An industrial robot needs a plate between its foot and a concrete hall floor. The foot is 660 mm square and centred on the plate. Eight M20 bolts hold it, at (±290, ±210) and (±210, ±290) mm from the centre, and two 16 mm pins at (262, 262) and (−262, −262) locate it. The robot can tilt the plate with 21.6 kN m in any direction. Four M24 anchors hold the plate down; they must be reachable for retightening with the robot in place, and nothing may stick up where people step. An M10 stud for a cable clip stands at (−150, −432). Everything stays within a 1.1 m circle, and we need 1,000 a year.

The plate is a 960 mm disc of S235, 50 mm thick, flame cut because it is thick and simple.

The anchors stand at (±215, ±368), beside the foot, so a socket reaches them. The far pair is 695 mm from the opposite edge and pulls 21.6 / (2 × 0.695) = 15.5 kN each. Each anchor has a 25 mm hole under a counterbore 56 mm wide and 34 mm deep. Washer and nut take about 26 mm of that, which leaves room for the stud's end and a flush cap. There are 16 mm of steel under the washer, and about 26 mm between counterbore and rim.

The M20 threads run right through, so chips fall out as they are tapped, and the thickness gives ample thread. The pin holes are reamed 22 mm deep. A 3 mm chamfer breaks the upper edge.

The part in FreeCAD (millimetres):

```python
"""Floor plate."""

import FreeCAD as App
import Part
from FreeCAD import Vector

PITCH = {3: 0.5, 4: 0.7, 5: 0.8, 6: 1, 8: 1.25, 10: 1.5, 12: 1.75, 16: 2, 20: 2.5}


def corners(u, v):
    return [(u, v), (-u, v), (-u, -v), (u, -v)]


PLATE_D, PLATE_T, PLATE_CHAMFER = 960, 50, 3
FOOT_BOLTS = corners(290, 210) + corners(210, 290)
FOOT_PINS = [(262, 262), (-262, -262)]
FLOOR_CLIP = (-150, -432)
ANCHORS, ANCHOR_SINK = corners(215, 368), (56, 34)  # beside the foot; washer, nut and stud lie in the sink, under a cap


def bore(points, d, depth):
    """Flat-ended cylinders, from just above the top face down to the depth."""
    return [Part.makeCylinder(d / 2, depth + 0.5, Vector(x, y, -depth)) for x, y in points]


def drill_tip(points, d, deep):
    """The cones that the drill leaves below its full depth."""
    tip = 0.3 * d
    return [Part.makeCone(0, d / 2, tip, Vector(x, y, -deep - tip)) for x, y in points]


def tapped(points, d, depth):
    """Blind threaded holes; the drill goes on three pitches past the thread."""
    pilot, deep = d - PITCH[d], depth + 3 * PITCH[d]
    return bore(points, d, depth) + bore(points, pilot, deep) + drill_tip(points, pilot, deep)


def reamed(points, d, depth):
    """Blind reamed holes."""
    deep = depth + 1.5
    return bore(points, d, deep) + drill_tip(points, d - 0.25, deep)


plate = Part.makeCylinder(PLATE_D / 2, PLATE_T, Vector(0, 0, -PLATE_T))
top_edges = [e for e in plate.Edges if abs(e.BoundBox.ZMin) < 0.01 and abs(e.BoundBox.ZMax) < 0.01]
plate = plate.makeChamfer(PLATE_CHAMFER, top_edges)

holes = bore(FOOT_BOLTS, 20, PLATE_T + 0.5)
holes += reamed(FOOT_PINS, 16, 22)
holes += bore(ANCHORS, 25, PLATE_T + 0.5) + bore(ANCHORS, *ANCHOR_SINK)
holes += tapped([FLOOR_CLIP], 10, 14)

result = plate.cut(holes).removeSplitter()
Part.show(result)
```
